Background: an astronaut figure wears coloured shoulder straps. This one lies on the right of the chest; turned half round, the same piece serves the left of the back. Positions in mm: x from the figure's axis (right is minus), y to the back, z from the table.

Requirements:
- Lies on a torso of radius 28, which bulges below z 68 and ends at z 81.4, and reaches over the shoulder to the seam at y = 0.
- A 2.5 hole in the torso at x -23.3, z 76 runs along y.
- Above stands a collar, 30.4 in radius up to z 87.6.
- The arm under it has a shoulder of radius 7.7 at (-34.5, 0, 74.5) and a sleeve of radius 9.8 below.
- A 5 hose passes outside, through (-23, -24.7, 70.9) and (-29, -20.8, 73).
- A turning head starts at z 91.
- The colour must not wear off.
- 200,000 a year.

Wear rules out paint, so the strap is moulded in coloured ABS. Its inner face follows the torso at radius 28. Above the shoulder it steps out to 30.6 mm, so it passes the collar without touching.

The outside is about 30 mm in radius beside the hose, which clears it, and swells to 32.6 mm at the shoulder, where it looks padded. Half of an arch 22 mm wide, with its top at z 82.5, clears the arm. Above the arch the strap runs on to the seam at z 85, well under the head.

One 2.4 mm peg places it and glue holds it. The peg points along y, not square to the curved wall, because the torso's hole does. It reaches about 3 mm into the hole. The curved seat keeps the strap from turning about the single peg; the arch doesn't help, as it touches nothing.

CAD program (CadQuery, mm):

```python
"""Other strap."""

import cadquery as cq

DRAFT = 1.0
PEG_D = 2.4
TORSO_R, WAIST_Z, SHOULDER_Z = 28, 68, 81.4
STRAP_X, STRAP_TOP, STRAP_PEG = 21, 85, (23.3, 76)  # for the left strap, at plus x; the last lines mirror it into this one


def strap_clearance():
    """The arch round the top of the arm."""
    arch = (
        cq.Sketch()
        .push([(0, 71)])
        .ellipse(11, 11.5)
        .reset()
        .push([(0, 60)])
        .rect(22, 22)
        .reset()
        .clean()
    )
    return cq.Workplane("YZ").placeSketch(arch).extrude(50)


def strap_seat(less=0.0):
    """What the strap lies on: the chest, and above it the room for the collar."""
    return (
        cq.Workplane("YZ")
        .polyline([
            (0, 60),
            (TORSO_R + less, 60),
            (TORSO_R + less, SHOULDER_Z),
            (30.6 + less, SHOULDER_Z),
            (30.6 + less, 90),
            (0, 90),
        ])
        .close()
        .revolve(360, (0, 0), (0, 1))
    )


def make_strap():
    body = (
        cq.Workplane("YZ")
        .moveTo(0, 66)
        .lineTo(29.7, 66)
        .lineTo(30, 74)
        .threePointArc((31, 78), (32.6, 81.5))
        .lineTo(32.6, STRAP_TOP + 1)
        .lineTo(0, STRAP_TOP + 1)
        .close()
        .revolve(360, (0, 0), (0, 1))
    )
    outline = (
        cq.Workplane("XZ")
        .polyline([
            (STRAP_X, WAIST_Z + 0.3),
            (36, WAIST_Z),
            (36, STRAP_TOP),
            (30.5, STRAP_TOP),
            (26, SHOULDER_Z - 0.1),
            (STRAP_X + 1, SHOULDER_Z - 0.1),
        ])
        .close()
        .extrude(30, taper=DRAFT)
    )
    peg = (
        cq.Workplane("XZ", origin=(STRAP_PEG[0], -12.3, STRAP_PEG[1]))
        .circle(PEG_D / 2)
        .extrude(8)
        .intersect(strap_seat(1))
    )
    return body.intersect(outline).cut(strap_seat()).cut(strap_clearance()).union(peg)


piece = make_strap()

result = piece.mirror("YZ")
```
